In our shelf-lifting robot a crank pushes a lever, and that raises the load. You have the link between them.

Its two pins are 20 mm in diameter, hardened and ground, parallel and 151 mm apart. Both run in bought lined bushes, 23 mm outside and 20 mm long. At the lever the link works in a slot 21 mm wide. On the crank pin it has 20.8 mm between the crank's face and a circlip.

The greatest load is 7.7 kN in compression, once per lift, with the link swinging slowly through less than half a turn. Another 20 mm shaft passes with its centre 23.2 mm from the line between the pins at the closest point. The space is dry but dusty, and nobody will grease it. One per robot, 2,000 a year.

A straight push between two parallel pins needs only a flat link, so I laser cut it from 20 mm S355 plate. Both bush seats are then drilled and reamed in one set-up, which keeps them parallel and holds the 151 mm.

The thickness follows the bushes. At 20 mm long they see 7,700/(20 x 20) = 19 MPa, which a lined bush takes dry at this slow swing. It also leaves 0.5 mm each side in the lever's slot. Rolled 20 mm plate can come up to 1 mm over, though, and the crank pin has room for only 20.8 mm. Any blank over 20.2 mm must therefore be milled to 20 mm before its seats are reamed.

The shank is 16 mm wide and carries 7,700/(16 x 20) = 24 MPa, so neither crushing nor buckling is near.

The eyes have a radius of 18 mm. That leaves 6.5 mm of wall round each 23 mm seat for the press fit. The narrower shank keeps 5.2 mm from the passing shaft. Radii of 8 mm blend eyes and shank. Zinc plating keeps rust off.

CAD program (build123d, mm):

```python
"""Connecting rod."""

import math
from collections import namedtuple
from build123d import *

SHAFT_D = 20
EYE_R = 18
SHANK_W = 16
LINK_T = 20
ROD_L = 151
DOWN = (0, 0, -1)
PITCH = {3: 0.5, 4: 0.7, 5: 0.8, 6: 1, 8: 1.25, 10: 1.5, 12: 1, 19: 1, 22: 1}


def polygon(points, plane=Plane.XY):
    twice_area = sum(a[0] * b[1] - a[1] * b[0] for a, b in zip(points, [*points[1:], points[0]]))
    return Face(Wire.make_polygon([plane.from_local_coords(p) for p in (points if twice_area > 0 else points[::-1])]))


def spun(profile):
    """A solid of revolution about z from (radius, z) corners."""
    return Solid.revolve(polygon(profile, Plane.XZ), 360, Axis.Z)


Holes = namedtuple("Holes", "name points along d depth kind blind sink counter", defaults=("drill", False, 0, None))


def drilled_d(holes):
    return round(holes.d - PITCH[holes.d] + 0.01, 1) if holes.kind == "tap" else math.floor(2 * holes.d - 0.5) / 2 if holes.kind == "ream" else holes.d


def drilled_depth(holes):
    return holes.depth + (3 * PITCH[holes.d] if holes.kind == "tap" else 3) * holes.blind


def cut_holes(table):
    tools = []
    for holes in table:
        r, deep = holes.d / 2, drilled_depth(holes)
        if holes.counter:
            profile = [(0, -2), (holes.counter[0] / 2, -2), (holes.counter[0] / 2, holes.counter[1]), (r, holes.counter[1])]
        elif holes.sink:
            profile = [(0, -0.2), (holes.sink / 2 + 0.2, -0.2), (r, holes.sink / 2 - r)]
        else:
            profile = [(0, -0.2), (r, -0.2)]
        profile.append((r, holes.depth))
        if deep > holes.depth:
            r = drilled_d(holes) / 2
            profile += [(r, holes.depth), (r, deep)]
        tool = spun([*profile, (0, deep + (0.6 * r if holes.blind else 0))])
        tools += [tool.moved(Location(Plane(p, z_dir=holes.along))) for p in holes.points]
    add(tools, mode=Mode.SUBTRACT)


def link_outline(length):
    with BuildSketch() as sketch:
        with Locations((0, 0), (length, 0)):
            Circle(EYE_R)
        Rectangle(length, SHANK_W, align=(Align.MIN, Align.CENTER))
        fillet([v for v in sketch.vertices() if abs(v.Y) > 1], 8)
    return sketch.sketch


def link_holes(length, t):
    return [Holes("bush seats", [(0, 0, t), (length, 0, t)], DOWN, SHAFT_D + 3, t, "ream", sink=SHAFT_D + 4)]


length = ROD_L
t = LINK_T

with BuildPart() as part:
    extrude(link_outline(length), t)
    cut_holes(link_holes(length, t))

result = part.part
```
